Spray tank for a crop drone, 16 litres, 200 a year. Datum: middle of its top, nose to -y, z up; mm.
- It hangs between four legs that splay 20°. Leg clamps take M5 screws at x ±150, y ±86.5, z -61, square to the legs.
- Battery packs lie on top on a tray with M5 screws at (±90, -78) and (±90, 192). Two 25 mm straps pass under the tray at y = -40 and 70.
- Tank, liquid and packs weigh 24 kg; landings reach 5 g.
- The body covers the top from 99 above it and as far forward as y = -212; the crew fills from the front.
- Filler cap: thread 81 x 5. Outlet cap below: thread 44 x 5.
- A radar bracket needs two M5 threads low at the front.
- It must drain fully, and stand pesticide, fertiliser and sun.

A closed hollow shape at 200 a year suits rotomoulding in HDPE, which resists the chemicals and needs only a simple mould. The wall is 2.5 mm and edges have 10 mm radii, so the powder covers them evenly.

The flanks lean 20° along the legs, so the clamps meet them flat. The bottom slopes to a flat keel with the outlet; the last film drains only when tipped. A spout carries the filler out to y = -240, tilted 15° forward, its mouth ahead of the body. By my sum it holds about 16.2 litres to the brim, so a fill test must confirm it.

Threaded inserts come in polythene plugs, spin welded into blind moulded sockets 14 mm deep. The four at the legs each hold 59 N at rest and 294 N at 5 g. They get 24 mm sockets, the others 14 mm, to spread the load in the wall.

Two channels, 3 mm deep, pass the straps and stiffen the top.

CAD program (CadQuery, mm):

```python
"""Tank."""

from math import cos, radians, sin, tan
import cadquery as cq

LEAD_IN = 0.5
LEG_D = 20
LEG_LEN = 530
SPLAY = 20
LEG_X, LEG_Y = 108, 67  # where a leg's axis meets the bottom plate
RING_D = 26  # sockets, clamps and tees round the tubes
SOCKET_FLOOR = 12
SLEEVE_D = 38
CLAMP_BOLT = 19.5
TANK_CLAMP_RUN = 165
LEG_RUN = SOCKET_FLOOR + LEG_LEN + LEG_D / 2
UNDER_Z = SLEEVE_D / 2 + LEG_RUN * cos(radians(SPLAY))
TANK_Z, TANK_WALL, TANK_EDGE, FILLER_EDGE = 439, 2.5, 10, 6
INSERT_PLUG_D = 14
INSERT_FLANGE = 2
ANCHOR_PLUG_D = 24
INSERT_HOLE, INSERT_WALL = 14, 2.8  # the wall grows thicker over the mould's hot pins
CHANNEL_R, CHANNEL_DEPTH = 40, 3  # they stiffen the top and pass the battery straps
SCOOP_R, SCOOP_Y, SCOOP_FALL = 20, 176, 7  # room for a finger under the packs' rear end
TANK_TOP_X = LEG_X + (UNDER_Z - TANK_Z) * tan(radians(SPLAY)) - (RING_D / 2 + INSERT_FLANGE) / cos(radians(SPLAY))
TANK_X, TANK_BILGE, TANK_KEEL_X, TANK_H = 168, 118, 45, 165
TANK_REAR, TANK_FRONT, TANK_BROW, TANK_WAIST, TANK_HEEL, CHIN = 208, -196, -134, 92, 162, 47
REAR_CHEEK, FRONT_CHEEK = ((128, TANK_REAR), (TANK_X, 140)), ((128, TANK_FRONT), (TANK_X, -105))
SPOUT_TOP, SPOUT_ROOT, SPOUT_BACK, SPOUT_TIP, SPOUT_LIP, SPOUT_SIDE = 10, -100, -135, -293, 26, ((88, -150), (50, -293))
FILLER_Y, FILLER_Z, FILLER_TILT, FILLER_D, FILLER_PITCH, FILLER_H, FILLER_BORE = -240, -2, 15, 77, 5, 22, 50
RIB_Z, RIB_TURNS, RIB_H, RIB_TIP, RIB_ANGLE, RIB_PLAY = 4.3, 2, 2.2, 1.4, 30, 0.6  # the moulded thread
OUTLET_Y, OUTLET_D, OUTLET_H, OUTLET_BORE, OUTLET_EDGE = -45, 40, 20, 20, 3  # a neck, threaded outside like the filler
TRAY_SCREWS = [(x, y) for x in (-90, 90) for y in (-78, 192)]
SPARE_TOP = [(side * x, y) for x, y in ((41, -100), (112, 10), (112, 42), (23, 192)) for side in (-1, 1)]
SPARE_HEEL = [(x, 66) for x in (-21, 21)]
RADAR_INSERTS = [(x, 28) for x in (-16, 16)]
BELT_YS = (-40, 70)
O, X, Y, Z = (0, 0, 0), (1, 0, 0), (0, 1, 0), (0, 0, 1)


def facet(a, b, c, inside):
    """The plane through three points, facing away from the point inside."""
    a, b, c = cq.Vector(a), cq.Vector(b), cq.Vector(c)
    normal = (b - a).cross(c - a)
    return cq.Plane(a, b - a, normal if normal.dot(a - cq.Vector(inside)) > 0 else normal * -1)


def faceted(planes, inset=0):
    """The block that these planes bound."""
    block = cq.Workplane().box(900, 900, 900)
    for plane in planes:
        block = block.cut(cq.Workplane(plane).workplane(offset=-inset).rect(2000, 2000).extrude(2000))
    return block


def grown(body, amount):
    """The body grown by the amount, which rounds its edges, or shrunk if the amount is negative."""
    shells = body.solids().val().shell([], amount).Shells()
    solids = sorted((cq.Solid.makeSolid(shell) for shell in shells), key=lambda s: s.Volume())
    return cq.Workplane(obj=solids[-1] if amount > 0 else solids[0])


ALONG_X, TO_FRONT, TO_REAR = cq.Location(O, Y, 90), cq.Location(O, X, 90), cq.Location(O, X, -90)  # they turn z to +x, -y and +y
SIDES = [cq.Location(O, Z, 0), cq.Location(O, Z, 180)]
HIPS = [side * cq.Location((LEG_X, y, 0)) for side in SIDES for y in (-LEG_Y, LEG_Y)]
LEGS = [cq.Location((0, 0, UNDER_Z - TANK_Z)) * hip * cq.Location(O, Y, -SPLAY) for hip in HIPS]
TANK_CLAMPS = [leg * cq.Location((0, 0, -TANK_CLAMP_RUN), X, 180 if k % 2 == 0 else 0) for k, leg in enumerate(LEGS)]
FILLER = cq.Location((0, FILLER_Y, FILLER_Z), X, FILLER_TILT)
OUTLET = cq.Location((0, OUTLET_Y, -TANK_H), X, 180)  # the foot of its neck
CHIN_FACE = cq.Location((0, TANK_FRONT, -TANK_WAIST), X, CHIN)
HEEL_FACE = cq.Location(cq.Plane((0, TANK_REAR, -TANK_WAIST), (1, 0, 0), (0, TANK_H - TANK_WAIST, TANK_HEEL - TANK_REAR)))
INSERTS = [*[cq.Location((x, y, 0)) for x, y in TRAY_SCREWS + SPARE_TOP],
           *[CHIN_FACE * cq.Location((x, 0, -down)) * TO_FRONT for x, down in RADAR_INSERTS],
           *[HEEL_FACE * cq.Location((x, down, 0)) for x, down in SPARE_HEEL]]
ANCHORS = [clamp * cq.Location((-RING_D / 2 - INSERT_FLANGE, CLAMP_BOLT, 0)) * ALONG_X for clamp in TANK_CLAMPS]
INSERT_SOCKETS = {INSERT_PLUG_D: INSERTS, ANCHOR_PLUG_D: ANCHORS}


def from_top(neck, height, d, depth):
    """A cylinder that reaches down from the top of a neck."""
    return cq.Workplane(cq.Plane(neck)).workplane(offset=height).circle(d / 2).extrude(-depth)


def tank_form():
    """The tank as a solid: flanks that lie along the legs, a vee bottom, and a spout that carries the filler."""
    middle = (0, 0, -TANK_H / 2)
    across = lambda a, b, inside=middle: facet((0, *a), (1, *a), (0, *b), inside)
    upright = lambda side, a, b, inside=middle: facet((side * a[0], a[1], 0), (side * a[0], a[1], 1), (side * b[0], b[1], 0), inside)
    hull = [cq.Plane.XY(), facet((0, 0, -TANK_H), (1, 0, -TANK_H), (0, 1, -TANK_H), middle),
            across((TANK_REAR, 0), (TANK_REAR, 1)), cq.Plane(HEEL_FACE),
            across((TANK_BROW, 0), (TANK_FRONT, -TANK_WAIST)), cq.Plane(CHIN_FACE * TO_FRONT)]
    for side in (1, -1):
        hull += [cq.Plane((side * TANK_TOP_X, 0, 0), (0, 1, 0), (side * cos(radians(SPLAY)), 0, sin(radians(SPLAY)))),
                 cq.Plane((side * TANK_X, 0, 0), (0, 1, 0), (side, 0, 0)),
                 facet((side * TANK_X, 0, -TANK_BILGE), (side * TANK_X, 1, -TANK_BILGE), (side * TANK_KEEL_X, 0, -TANK_H), middle),
                 upright(side, *REAR_CHEEK), upright(side, *FRONT_CHEEK)]
    throat = (0, TANK_FRONT, -SPOUT_LIP)
    beak = [cq.Plane((0, 0, SPOUT_TOP), (1, 0, 0), (0, 0, 1)), cq.Plane(FILLER), across((SPOUT_TIP, 0), (SPOUT_TIP, 1), throat),
            across((SPOUT_TIP, -SPOUT_LIP), (TANK_FRONT, TANK_EDGE * 2 - TANK_WAIST), throat),
            across((SPOUT_BACK, SPOUT_TOP), (SPOUT_BACK + SPOUT_TOP, 0), throat), across((SPOUT_ROOT, 0), (SPOUT_ROOT, 1), throat),
            *[upright(side, *SPOUT_SIDE, throat) for side in (1, -1)]]
    hull, beak = [grown(faceted(planes, TANK_EDGE), TANK_EDGE) for planes in (hull, beak)]
    channels = (
        cq.Workplane("YZ", origin=(-TANK_X, 0, 0))
        .pushPoints([(y, CHANNEL_R - CHANNEL_DEPTH) for y in BELT_YS])
        .circle(CHANNEL_R)
        .extrude(2 * TANK_X)
    )
    scoop_axis = cq.Location((0, SCOOP_Y, 0), X, -SCOOP_FALL) * cq.Location((0, 0, SCOOP_R)) * TO_REAR
    scoop = cq.Workplane(cq.Plane(scoop_axis)).workplane(offset=-2 * SCOOP_R).circle(SCOOP_R).extrude(4 * SCOOP_R)
    return (
        hull.union(beak)
        .cut(channels)
        .cut(scoop)
        .union(from_top(FILLER, FILLER_H, FILLER_D, FILLER_H + 5))
        .faces(">Z").edges().fillet(FILLER_EDGE)
        .union(from_top(OUTLET, OUTLET_H, OUTLET_D, OUTLET_H + 5))
        .faces("<Z").edges().fillet(OUTLET_EDGE)
    )


def insert_socket(d):
    """The room for an insert's plug."""
    return cq.Workplane().circle(d / 2).extrude(-INSERT_HOLE).faces("<Z").edges().chamfer(LEAD_IN)


def insert_boss(d):
    """The wall that grows round a socket."""
    return (
        cq.Workplane()
        .circle(d / 2 + INSERT_WALL)
        .extrude(-(INSERT_HOLE + INSERT_WALL))
        .faces("<Z").edges().fillet(INSERT_WALL)
    )


def at_inserts(make):
    """What make gives for a plug's diameter, at every insert."""
    return cq.Workplane(obj=cq.Compound.makeCompound(
        [make(d).val().moved(frame) for d, frames in INSERT_SOCKETS.items() for frame in frames]))


def thread_turn(d, tip):
    """One turn of the filler's trapezoidal thread, standing on the diameter d."""
    foot = tip / 2 + (RIB_H + RIB_PLAY) * tan(radians(RIB_ANGLE / 2))
    section = [(d / 2 - RIB_PLAY, -foot), (d / 2 + RIB_H, -tip / 2), (d / 2 + RIB_H, tip / 2), (d / 2 - RIB_PLAY, foot)]
    helix = cq.Wire.makeHelix(FILLER_PITCH, FILLER_PITCH, d / 2)
    return cq.Workplane("XZ").polyline(section).close().sweep(helix, isFrenet=True).val()


def tank_skin(form):
    """The form with the threads on its necks."""
    skin = form.solids().val()
    for neck, d in ((FILLER, FILLER_D), (OUTLET, OUTLET_D)):
        turn = thread_turn(d, RIB_TIP)
        skin = skin.fuse(*[turn.moved(neck * cq.Location((0, 0, RIB_Z + k * FILLER_PITCH))) for k in range(RIB_TURNS)]).clean()
    return cq.Workplane(obj=skin)


form = tank_form()
room = grown(form, -TANK_WALL).cut(at_inserts(insert_boss))

result = (
    tank_skin(form)
    .cut(room)
    .cut(from_top(FILLER, FILLER_H, FILLER_BORE, 2 * TANK_WALL))
    .cut(from_top(OUTLET, OUTLET_H, OUTLET_BORE, 2 * TANK_WALL))
    .cut(at_inserts(insert_socket))
)
```
